A robot's upper arm has a round service opening at its elbow end, where the harness is threaded and tied. It needs a lid that keeps spatter and dust out and comes off with one hand tool.

Measured from the opening's centre: the hole is 186 mm across, and a flat machined seat surrounds it out to 230 mm. Three M6 threads, 15 mm deep, lie on a 208 mm circle, one at the top and the others 120° apart. Conduits outside the arm may brush across the lid, so nothing should catch them. The lid may stand up to 8 mm proud of the seat. It carries no load beyond knocks. The arm swings, so a light lid is welcome. We need 300 a year.

Nothing here calls for depth or ribs, so the lid is a plain disc, laser cut from 5052 sheet. Aluminium keeps it light on a swinging arm.

It is 230 mm across and covers the whole machined seat, which gives a 22 mm band of contact round the opening.

Conduits may rub over it, so the screws are countersunk. That sets the thickness. An M6 countersink 13.5 mm wide goes 3.45 mm deep; in 5 mm sheet another 1.55 mm of straight hole remains under the head. A 3 mm sheet would be cut through to a sharp edge.

After countersinking, the disc is tumbled to take the edges off, then painted.

The part in CadQuery (millimetres):

```python
"""Elbow lid."""

import cadquery as cq

LID_THICK = 5
ELBOW_LID = 230

result = (
    cq.Workplane("XY")
    .circle(ELBOW_LID / 2)
    .extrude(LID_THICK)
    .faces(">Z")
    .workplane(origin=(0, 0, LID_THICK))
    .polarArray(208 / 2, 90, 360, 3)
    .cskHole(6.6, 13.5, 90)
)
```
